This part holds a small gearmotor in a pipe crawler's nylon body so that its pinion meshes truly; 10 are needed a year. From the centre of the motor's face, with the shaft pointing ahead: the motor is 12 mm wide and 10 mm high, with a 4 mm boss and two M1.6 holes 4.5 mm either side; the body offers two flat lands 0.25 mm above the shaft's axis, 9 mm either side, with 1.6 mm screws 3.9 mm and 2 mm dowels 8 mm behind the face. The room is 14.5 mm wide at the face and, above the lands, 22.6 mm from 1.2 mm behind it, reaches 1.95 mm ahead and 5.45 mm down, and a circuit board 5.95 mm up needs support at its front edge, with ten wires of up to 0.8 mm running back between it and the motor; the motor stalls at 21 mN m, which the pinion's teeth pass on at a mean radius of 2.7 mm, 9.3 mm ahead of the face.

Gear mesh depends on where the shaft sits, so the path from lands to boss is short and machined. The bracket is printed in PA12 powder; then the undersides of its ears are faced, and with the part held by them, the 4 mm boss hole and the 2.03 mm dowel holes are reamed. The program gives the finished sizes, and a reamer only follows a printed hole. So the print gets 0.3 mm more under the ears and leaves these three holes out; they are drilled on their true centres before reaming. The dowels fix the position and the screws only clamp, through 1.8 mm holes.

A 1.8 mm face plate takes the motor. With only 0.15 mm between plate and body, screw heads can't stand out, so both holes are countersunk. An M1.6 x 3 screw then reaches 1.2 mm beyond the plate into the motor's thread.

Two cheeks of 0.95 mm run back along the motor and carry the ears, each 1.8 mm thick. The cheeks rise to 5.95 mm, where the circuit board's front rests on them. At stall, 21 N mm over ears 18 mm apart is just over 1 N a side. The teeth load the bracket more: they push the pinion up or down with 21 / 2.7 = 7.8 N. Pushed down, it tips the bracket over the lands' front ends, 2.15 mm behind the face, with 89 N mm. That is under 3 MPa in the two cheeks, and up to 33 N on one screw, 1.75 mm further back, or 2 MPa round its 3.2 mm of thread in the body. PA12 yields at some 45 MPa, so stiffness and fit decide the sizes, not strength.

The part in CadQuery (millimetres):

```python
"""Motor bracket. Face plate, cheeks and ears, about the middle of the motor's face; the ears are faced, and pilot and dowel holes reamed"""

import cadquery as cq

AXLE_Z = 10.75
BELLY_Z = 4.5
WALL = 1.2
FLOOR_Z = BELLY_Z + WALL
FIT = 0.15
PIN_LEAD_IN = 0.2
EDGE = 0.8
M16_CLEAR = 1.8
MOTOR_X = 12
MOTOR_W = 12
MOTOR_H = 10
MOTOR_HOLES = 9
MOTOR_PILOT_D = 4
COUNTERSINK_D = 3.6
BRACKET_T, BRACKET_W, BRACKET_END_X = 1.8, 14.2, 22
EAR_X = 15.9
EAR_Y = 9
EAR_Z = 11
EAR_T = 1.8
DOWEL_X = 20
DOWEL_HOLE_D = 2.03
TRAY_W = 25
PACK_Z = 16.7


def block(x, y, z):
    """A box between three pairs of limits."""
    size = [abs(b - a) for a, b in (x, y, z)]
    return cq.Workplane("XY", origin=(min(x), min(y), min(z))).box(*size, centered=False)


end, ear_x, ear_z = BRACKET_END_X - MOTOR_X, EAR_X - MOTOR_X, EAR_Z - AXLE_Z
bottom = FLOOR_Z + FIT - AXLE_Z

plate = (
    block((-BRACKET_T, 0), (-BRACKET_W / 2, BRACKET_W / 2), (bottom, MOTOR_H / 2 - FIT))
    .edges("|X and <Z")
    .chamfer(EDGE)
)
cheek = block((0, end), (MOTOR_W / 2 + FIT, BRACKET_W / 2), (bottom + EDGE, PACK_Z - AXLE_Z))
ear = block((WALL + 2 * FIT, end), (BRACKET_W / 2, TRAY_W / 2 - WALL - 2 * FIT), (ear_z, ear_z + EAR_T))
arm = cheek.union(ear)

bracket = plate.union(arm).union(arm.mirror("XZ"))
bracket = (
    bracket.copyWorkplane(cq.Workplane("XY", origin=(ear_x, 0, ear_z + EAR_T)))
    .pushPoints([(0, -EAR_Y), (0, EAR_Y)])
    .hole(M16_CLEAR)
)
bracket = (
    bracket.copyWorkplane(cq.Workplane("YX", origin=(DOWEL_X - MOTOR_X, 0, ear_z)))
    .pushPoints([(-EAR_Y, 0), (EAR_Y, 0)])
    .cskHole(DOWEL_HOLE_D, DOWEL_HOLE_D + 2 * PIN_LEAD_IN, 90)
)
bracket = (
    bracket.copyWorkplane(cq.Workplane("ZY", origin=(-BRACKET_T, 0, 0)))
    .pushPoints([(0, -MOTOR_HOLES / 2), (0, MOTOR_HOLES / 2)])
    .cskHole(M16_CLEAR, COUNTERSINK_D, 90)  # countersunk for ISO 7046
)
bracket = (
    bracket.copyWorkplane(cq.Workplane("YZ"))
    .cskHole(MOTOR_PILOT_D, MOTOR_PILOT_D + 2 * PIN_LEAD_IN, 90)
)

result = bracket
```
